On a window cleaning robot, one visible piece holds the rear end of the carrying strap and houses the power button and an infrared window. Measure from the midpoint between the strap's holes, on the flat top; rearward is positive.
- Strap: 28 x 3 mm, two 6.1 mm holes 15 mm apart; it leaves forward and starts to rise at -5. It pulls with 128 N at 17°.
- Top: 3.5 mm thick, flat to 41.8, with 6.1 mm holes under the strap's and 4.9 mm holes at 23.5, 11.5 either side of the middle. A circuit board lies against its underside there and needs fixing. The button and the window reach it through an opening in the top, 14 mm wide and 26 mm long, centred at 22.1.
- Button: 17.2 x 12 mm, centred at 13, 1 mm travel, pressed with 1.6 N, with a flange below.
- Window: 17.4 x 10.8 x 1.5 mm, centred at 30.5.

Screws can come only from below. Expect spray and wet fingers. Yearly need: 40,000.

One ABS moulding does all three jobs, so the top carries a single cap, 31.8 x 46.1 mm and 5.5 mm high. Its walls are 1.5 mm.

Two 5.8 mm posts pass through the strap and the top and take screws from below. The strap's 128 N shears them at 3 MPa. Ribs under the roof leave 2.4 mm for the strap and pinch it by 0.6 mm. Two thinner posts, 4.6 mm across, reach through the rear holes, so the same screws that hold the circuit board also hold the cap's rear half down.

The button has 0.25 mm of play all round. A collar under the roof deepens its guide from 1.5 to 2.5 mm, which limits tipping when it is pressed at one edge. The collar's lower rim also stops the button's flange, so the button can't come out upwards. The window's opening has 0.1 mm of play a side and the roof's thickness, so the pane lies flush.

The cap doesn't keep spray out: nothing seals the 0.25 mm gap round the button, and water that passes it runs through the top's opening on to the circuit board, where it would bridge the button's circuit on bare copper. The board's designer is therefore asked for a clear protective coating, 0.05 to 0.1 mm thick, everywhere but in the plug and on the switch's plunger, and for a switch sealed to IP67, 6 mm square and 5 mm high with 1.3 mm travel. Once the board is screwed on, a 2 mm bead of neutral-cure silicone, which doesn't corrode copper, is to seal its edge to the top's underside all round. This stops water from the opening and the two rear holes from running on round the board into the robot. Until coating, sealed switch and bead are all in place, the robot isn't proof against spray here. A bead round the cap's own edge would miss both the button's gap and the strap's mouth.

CAD program (CadQuery, mm):

```python
"""Rear anchor."""

from math import radians, tan
import cadquery as cq

SIDES = (-1, 1)
DRAFT, LEAST_DRAFT, SHUT_OFF = 0.6, 0.52, 3  # degrees: on bosses, in bores, and where the mould's halves meet
COVE_R = 0.8
ROOT_R = 0.5
PILOT = 2.3
SMALL_PILOT = 1.75
TOP_Z = 57.5
CEILING_Z = 54
PANEL = (82.3, 88.6, 33, 4, 2.2)
ANCHOR_W, ANCHOR_H, ANCHOR_WALL, ANCHOR_SLOPE = 31.8, 5.5, 1.5, 3.8
REAR_MOUTH_Y = 42.5
POST_IN = 5
POST_X = 7.5
POST_D = 5.8
REAR_POST_Y = REAR_MOUTH_Y + POST_IN
STRAP_W = 28
STRAP_T = 3
PINCH = 0.6
BUTTON_Y = 60.5
BUTTON_L = 17.2
BUTTON_W = 12
WINDOW_Y, WINDOW_L, WINDOW_W = 78, 17.4, 10.8
KEY_POSTS, KEY_POST_D = [(s * 11.5, 71) for s in SIDES], 4.6
BUTTON_SKIRT = 1
BUTTON_PLAY = 0.25  # lets spray through, so the board below needs a coating and a sealed switch


def pad(length, width, r, y, bottom, top):
    """An upright block with rounded corners, centred on x = 0."""
    return (
        cq.Workplane("XY", origin=(0, y, bottom))
        .rect(length, width)
        .extrude(top - bottom)
        .edges("|Z")
        .fillet(r)
    )


def screw_bosses(body, at, start, to, d, pilot=PILOT, depth=None):
    """Bosses that hang from a wall at start, d across at their ends, cored up to the wall or by depth."""
    height = start - to
    foot_d = d + 2 * height * tan(radians(DRAFT))
    wall = cq.Workplane("XY", origin=(0, 0, start)).rect(foot_d + 6, foot_d + 6).extrude(1)
    boss = cq.Workplane("XY", origin=(0, 0, start)).circle(foot_d / 2).extrude(-height, taper=DRAFT)
    boss = wall.union(boss).edges("%CIRCLE").edges(">Z").fillet(ROOT_R).cut(wall)
    for x, y in at:
        body = body.union(boss.translate((x, y, 0)))

    # Cored holes for tapping screws
    bores = (
        cq.Workplane("XY", origin=(0, 0, to))
        .pushPoints(at)
        .circle(pilot / 2)
        .extrude(height if depth is None else depth, taper=LEAST_DRAFT)
    )
    return body.cut(bores)


def anchor_plan(width, start, end, mouth_r, r, z):
    """Nearly square at the strap's mouth, and round at the far end."""
    return (
        cq.Sketch()
        .push([(0, (start + end) / 2)])
        .rect(width, end - start)
        .reset()
        .vertices("<Y")
        .fillet(mouth_r)
        .reset()
        .vertices(">Y")
        .fillet(r)
        .reset()
        .moved(cq.Location((0, 0, z)))
    )


def anchor_body(length, inset=0):
    """The outside of an anchor, or with inset its room: y = 0 runs through the posts, and the strap leaves toward -y."""
    height, radii = ANCHOR_H - inset, (1, 1.4) if inset else (0.7, 2)
    slope = ANCHOR_SLOPE * height / ANCHOR_H
    start, end = inset - POST_IN, length - POST_IN - 1.25 * inset
    width = ANCHOR_W - 2 * inset
    return (
        cq.Workplane("XY")
        .placeSketch(
            anchor_plan(width, start, end, *radii, 0),
            anchor_plan(width - 0.3, start + 0.15, end - slope, *radii, height),
        )
        .loft(ruled=True)
        .faces(">Z")
        .edges()
        .fillet(COVE_R if inset else 0.5)
    )


def anchor_mouth():
    return (
        cq.Workplane("XY", origin=(0, 1 - POST_IN, 0))
        .rect(STRAP_W + 0.6, 4)
        .extrude(STRAP_T + 0.1, taper=SHUT_OFF)
    )


def anchor(length):
    under = ANCHOR_H - ANCHOR_WALL
    body = anchor_body(length).cut(anchor_body(length, ANCHOR_WALL)).cut(anchor_mouth())
    # the ribs that pinch the strap
    ribs = (
        cq.Workplane("XY", origin=(0, 0, under))
        .pushPoints([(0, 0), (0, POST_D / 2 + 0.2)])
        .rect(STRAP_W - 2, 1)
        .extrude(STRAP_T - PINCH - under)
    )
    return screw_bosses(
        body.union(ribs), [(s * POST_X, 0) for s in SIDES], under, CEILING_Z - TOP_Z + 0.1, POST_D, depth=7.6
    )


under, button_y = ANCHOR_H - ANCHOR_WALL, BUTTON_Y - REAR_POST_Y
opening = (BUTTON_L + 2 * BUTTON_PLAY, BUTTON_W + 2 * BUTTON_PLAY)

body = (
    anchor(PANEL[1] - REAR_MOUTH_Y)
    .union(pad(opening[0] + 2.2, opening[1] + 2.2, 2.8, button_y, under - BUTTON_SKIRT, under))  # the button's guide
    .cut(pad(*opening, 1.7, button_y, under - BUTTON_SKIRT, ANCHOR_H))
    .cut(pad(WINDOW_L + 0.2, WINDOW_W + 0.2, 1.6, WINDOW_Y - REAR_POST_Y, under, ANCHOR_H))
)
body = screw_bosses(
    body, [(x, y - REAR_POST_Y) for x, y in KEY_POSTS], under, CEILING_Z - TOP_Z + 0.1, KEY_POST_D, SMALL_PILOT
)

result = body
```
